We need a door for the battery bay in a small drone's underside. Users open it with a fingernail at every charge, so it must stay attached and let go at 5 to 12 N.

Datum: middle of the underside, z up into the body, y toward the tail, mm.
- Opening: y 1.6 to 53.4, 27 wide, slanting in to 24 at its front corners.
- Hinge seats: for 2 mm pins at y -2.5, z 2.2, out to x ±8.4. The floor between them, 1.2 thick, is slotted 12.4 wide from y -5.4 to 0.
- The bay's front wall, y 0.4 to 1.6, and the floor before it from y -0.2 are notched for the hinge, 16.8 wide and from the underside up to z 5.2. Above the notch the wall is there to stop the door at 100° open.
- Shut, the door meets the lower edge of the bay's partition, at y 44.6 to 45.6, z 1.8.
- Catch: a ledge facing up at y 53.3, z 12, 9 wide. Below it a nail well, 10.4 wide, runs 4 back.
- The cell, 15 g, lies on the door at z 1.8.

Yearly need: 100,000, without side actions in the tool.

Hinge, stop and spring catch can all be one ABS moulding, so nothing is fitted to it or lost. The plate is 1.8 mm thick, up to the cell, with 0.2 mm of gap at each side. Its front corners are set back to swing past the slanted walls.

The catch is an upright tongue at the tail, 8 mm wide and 1.2 thick. Its barb reaches 0.65 mm over the ledge. Over a free length of about 10.2 mm, letting go strains the root by 1.5 x 1.2 x 0.65 / 10.2² = 1.1%, which ABS takes repeatedly. A 55° face under the barb draws the door shut and still releases at an estimated 8 N, to be tested.

A lip 4.4 mm wide reaches into the well for the nail. Above it the barb is left out, so the tool needs no slide. Ahead of the pins a 7.5 mm tail rises as the door opens and meets the bay's wall at 100°.

CAD program (build123d, mm):

```python
"""Battery door."""

from math import cos, radians, sin, sqrt, tan
from build123d import *

DRAFT = 1  # degrees, on walls
RIB_DRAFT = 0.6  # degrees, on ribs, bosses and core pins
WALL = 1.2
RIB = 1
PLAY = 0.2
SCALLOP = [(32.5, -46), (21.4, -34.8), (12.7, -31.8), (12.7, 0.4), (14.7, 4), (14.7, 27.8)]
BAY_Y = (SCALLOP[3][1], 54.6)
DOOR_T, DOOR_AXIS_Y, DOOR_AXIS_Z, DOOR_SWING = 1.8, -2.5, 2.2, 100
DOOR_RELIEF = (0.3, 0.5)  # of its front corners, across and along; they swing forward past the bay's slanted walls as it opens
DOOR_PIN_D = 2
DOOR_NECK = 12
DOOR_PINS = 16.4
DOOR_TAIL = 7.5
CELL_Y = 3.2
LATCH_W, LATCH_T, LATCH_Z, LATCH_BARB, LATCH_PRELOAD, LATCH_FACE = 8, 1.2, 12, 0.65, 0.15, 55  # opens at about 8 N
LEDGE_Y = BAY_Y[1] - WALL - 0.1
LIP_W = 4.4
LIP_L = 1.3


def lean(height, draft=DRAFT):
    return abs(height) * tan(radians(draft))


def rib(xs, ys, tip, root):
    """A rib or pocket that spans xs and ys at its tip and is wider toward its root."""
    grow = 2 * lean(root - tip, RIB_DRAFT)
    with BuildPart() as block:
        with BuildSketch(Plane((sum(xs) / 2, sum(ys) / 2, root), x_dir=(1, 0, 0), z_dir=(0, 0, tip - root))):
            Rectangle(abs(xs[1] - xs[0]) + grow, abs(ys[1] - ys[0]) + grow)
        extrude(amount=abs(root - tip), taper=RIB_DRAFT)
    return block.part


DOOR_END = BAY_Y[1] - WALL - 0.55
LATCH_TIP, LATCH_NOSE = LEDGE_Y + LATCH_BARB, LATCH_Z + (LATCH_BARB - LATCH_PRELOAD) / tan(radians(LATCH_FACE))


def latch_width():
    return rib((-LATCH_W / 2, LATCH_W / 2), (DOOR_END - 3, DOOR_END + 3), LATCH_NOSE + 2.5, 0)


def latch_recess():
    """Over the lip the barb is left out, so that the door needs no slide."""
    return rib((-LIP_W / 2, LIP_W / 2), (DOOR_END, DOOR_END + 3), RIB, LATCH_NOSE + 2.5)


def door_latch():
    """A 30 degree lead-in, and a steep face that draws the door shut and that a fingernail pulls off its ledge; drawn as moulded."""
    face = DOOR_END + lean(LATCH_Z, RIB_DRAFT)
    top = LATCH_NOSE + (LATCH_TIP - face) / tan(radians(30))
    with BuildPart() as latch:
        with BuildSketch(Plane.YZ):
            Polygon((DOOR_END - LATCH_T, 0), (DOOR_END, 0), (face, LATCH_NOSE - (LATCH_TIP - face) / tan(radians(LATCH_FACE))), (LATCH_TIP, LATCH_NOSE), (face, top), (DOOR_END - LATCH_T + lean(top, RIB_DRAFT), top), align=None)
        extrude(amount=LATCH_W, both=True)
        add(latch_width(), mode=Mode.INTERSECT)
        add(latch_recess(), mode=Mode.SUBTRACT)
    return latch.part


(x0, _), (x1, y1) = SCALLOP[3:5]
neck, r, gap, shoulder = DOOR_NECK / 2, DOOR_AXIS_Z, WALL + PLAY, CELL_Y - WALL
across, along = DOOR_RELIEF
right = [(neck, DOOR_AXIS_Y), (neck, shoulder + along), (x0 - 0.5 - across, shoulder + along), (x1 - gap, y1 + 0.4 + along), (x1 - gap, DOOR_END)]
# the open stop: a tail ahead of the hinge rises and meets the bay's front wall
wall = BAY_Y[0] + lean(r + DOOR_TAIL) - DOOR_AXIS_Y
top, under = r + (wall + DOOR_TAIL * cos(radians(DOOR_SWING))) / sin(radians(DOOR_SWING)), WALL + 0.3
knuckle, tip = (DOOR_AXIS_Y - sqrt(r * r - (r - under) ** 2), under), DOOR_AXIS_Y - DOOR_TAIL
with BuildPart() as door:
    with BuildSketch():
        Polygon(*right, *[(-x, y) for x, y in right[::-1]], align=None)
    extrude(amount=DOOR_T)
    with BuildSketch(Plane.YZ):
        with BuildLine():
            Polyline(knuckle, (tip, under), (tip, top), (DOOR_AXIS_Y, top), (shoulder - 1, DOOR_T + 0.8), (CELL_Y - PLAY, DOOR_T), (CELL_Y - PLAY, 0), (DOOR_AXIS_Y, 0))
            RadiusArc((DOOR_AXIS_Y, 0), knuckle, r)
        make_face()
    extrude(amount=neck, both=True)
    with Locations((0, DOOR_AXIS_Y, DOOR_AXIS_Z)):
        Cylinder(DOOR_PIN_D / 2 - 0.02, DOOR_PINS, rotation=(0, 90, 0))
    add(door_latch())
    # a fingernail hooks behind the lip
    with Locations((0, DOOR_END + LIP_L, 0)):
        Box(LIP_W, LIP_L + LATCH_T, RIB, align=(Align.CENTER, Align.MAX, Align.MIN))

result = door.part
```
